In a robot's hollow turning joint this part takes the drive from a large gear wheel and passes it to three crankshaft gears, round a fixed cable tube of 50 mm; 300 are needed a year. Heights count from the reducer's mounting face: the three gears have module 2 and 36 teeth, stand 72 mm from the axis and lie from −14 to −4 mm; the wheel, bore 64 mm, lies from 13 to 26 mm; ball bearings of 60 × 78 × 10 mm lie from −30 to −20 and from 28 to 38 mm. It carries up to 75 N m at about 1200 rpm, in grease.

The centre distance and the mating gears call for 36 teeth of module 2. Each of the three meshes takes 75 / 3 / 0.036 = 690 N. I use 16MnCr5, turned, hobbed and case-hardened, with the seats ground afterwards.

The bore is 54 mm, 2 mm clear of the tube all round, and leaves 3 mm of wall under the bearings and 6.5 mm under the tooth roots. The teeth run from −17 to −4 mm, a little past their partners. Above them the neck is 66.6 mm, just under the 67 mm root, so the hob can run out.

The wheel is too large to cut from one piece with the gear without waste, so it is shrunk on. Its seat is 64.07 mm. The squeeze is about 30 MPa, which holds some 300 N m at a friction of 0.12. A small shoulder sets its height.

The part in build123d (millimetres):

```python
"""Centre gear."""

import math
from dataclasses import dataclass
from functools import cache
from build123d import *

CENTRE_BEARING = (60, 78, 10)
TIGHT = 0.03  # the bearings' inner rings on the centre gear
GEAR_BORE = 54


@dataclass(frozen=True)
class Motor:
    """AC servo motor with brake and absolute encoder, on a square flange."""
    square: int
    long: int
    spigot: int
    pcd: int
    screw: int
    shaft: int
    shaft_long: int
    key: int
    hub: int  # the pinion's hub, on which its lip seal runs
    seal: int
    grams: int


@dataclass(frozen=True)
class Drive:
    """A cycloidal reducer with its motor. z = 0 is the carrier's face; the motor stands above it, the reducer hangs below."""
    motor: Motor
    motor_at: int
    flange_d: int
    body_d: int
    carrier_d: int
    long: int
    flange: tuple  # from and to, under the carrier's face
    case_screws: tuple  # thread, count, circle
    carrier_screws: tuple  # thread, length, circle, angles within a group
    module: float
    sun: int
    spur: int
    cranks: int
    pins: int
    grams: int
    rated: int  # N m for its catalogue life; it bears 2.5 times that in starts and stops


MID_MOTOR = Motor(130, 245, 110, 145, 8, 24, 50, 8, 40, 55, 14000)
J1 = Drive(MID_MOTOR, 78, 320, 262, 240, 100, (24, 48), (12, 12, 292), (12, 100, 200, (-14, 0, 14)), 2, 36, 36, 3, 52, 37000, 1240)
J1_WHEEL_AT = (13, 26)
BACKLASH = 0.12


def polar(radius, angle):
    return radius * math.cos(math.radians(angle)), radius * math.sin(math.radians(angle))


def at(x, y, z, up=1):
    """A plane across Z through a point, looking up (1) or down (-1)."""
    return Plane((x, y, z), (1, 0, 0), (0, 0, up))


def outline(points, plane=Plane.XY):
    """A face through corners (x, y) or (x, y, radius); a negative radius is a chamfer."""
    corners, runs = [Vector(*p[:2]) for p in points], []
    for k, (point, corner) in enumerate(zip(points, corners)):
        a, b = (corners[k - 1] - corner).normalized(), (corners[(k + 1) % len(points)] - corner).normalized()
        radius, half = point[2] if len(point) > 2 else 0, math.radians(a.get_angle(b)) / 2
        back = radius / math.tan(half) if radius > 0 else -radius
        middle = [corner + (a + b).normalized() * (radius / math.sin(half) - radius)] if radius > 0 else []
        runs.append([corner + a * back, *middle, corner + b * back] if radius else [corner])
    edges = []
    for run, following in zip(runs, runs[1:] + runs[:1]):
        if len(run) > 1:
            edges.append(Edge.make_three_point_arc(*run) if len(run) == 3 else Edge.make_line(*run))
        edges.append(Edge.make_line(run[-1], following[0]))
    face = Face(Wire(edges))
    return plane.from_local_coords(face if face.normal_at().Z > 0 else -face)


def profile(points):
    """Half a round piece's section, as (radius, z), to be revolved about Z."""
    return outline(points, Plane.XZ)


def rod(d, z0, z1, plane=Plane.XY):
    return Solid.make_cylinder(d / 2, z1 - z0, plane.offset(z0))


def gear(module, teeth, plane=Plane.XY):
    """Involute teeth of 20 degrees, the first on the X axis."""
    pitch = module * teeth / 2
    base, tip, root = pitch * math.cos(math.radians(20)), pitch + module, pitch - 1.25 * module
    involute = lambda r: math.degrees(math.tan(a := math.acos(min(base / r, 1))) - a)
    half = lambda r: math.degrees((math.pi * module / 2 - BACKLASH) / (2 * pitch)) + involute(pitch) - involute(r)
    radii, edges = [root + (tip - root) * k / 5 for k in range(6)], []
    for k in range(teeth):
        middle, step = 360 * k / teeth, 360 / teeth
        rise, fall = ([Vector(polar(r, middle + side * half(r))) for r in radii[::-side]] for side in (-1, 1))
        edges += [Edge.make_spline(rise), Edge.make_line(rise[-1], fall[0]), Edge.make_spline(fall), Edge.make_line(fall[-1], polar(root, middle + step - half(root)))]
    return plane.from_local_coords(Face(Wire(edges)))


def one(builder):
    """The builder's single solid, about its own origin."""
    (solid,) = builder.part.solids()
    return solid


CENTRE_SEATS, CENTRE_SUN = (-20, 28), (-17, -4)  # the centre gear's shoulders and its teeth
WHEEL_BORE, WHEEL_TIGHT = 64, 0.07  # the centre wheel is shrunk onto the centre gear


def centre_gear_blank():
    (low, high), (z0, z1), wheel_at, wide = CENTRE_SEATS, CENTRE_SUN, J1_WHEEL_AT[0], CENTRE_BEARING[2]
    bore, seat, hub = GEAR_BORE / 2, (CENTRE_BEARING[0] + TIGHT) / 2, (WHEEL_BORE + WHEEL_TIGHT) / 2
    tip, neck = J1.module * (J1.sun + 2) / 2, J1.module * (J1.sun - 2.7) / 2
    return [(bore, low - wide), (seat, low - wide, -0.5), (seat, low), (WHEEL_BORE / 2, low), (WHEEL_BORE / 2, z0), (tip, z0), (tip, z1), (neck, z1), (neck, wheel_at),
            (hub, wheel_at), (hub, high, -0.5), (seat, high), (seat, high + wide, -0.5), (bore, high + wide)]


def tooth_gaps(module, teeth, z0, z1):
    return rod(module * (teeth + 4), z0, z1) - Solid.extrude(gear(module, teeth, at(0, 0, z0)), (0, 0, z1 - z0))


def toothed(blank, *teeth):
    with BuildPart() as wheel:
        revolve(profile(blank), Axis.Z)
        add(tooth_gaps(*teeth), mode=Mode.SUBTRACT)
    return one(wheel)


@cache
def make_centre_gear():
    return toothed(centre_gear_blank(), J1.module, J1.sun, *CENTRE_SUN)


result = make_centre_gear()
```
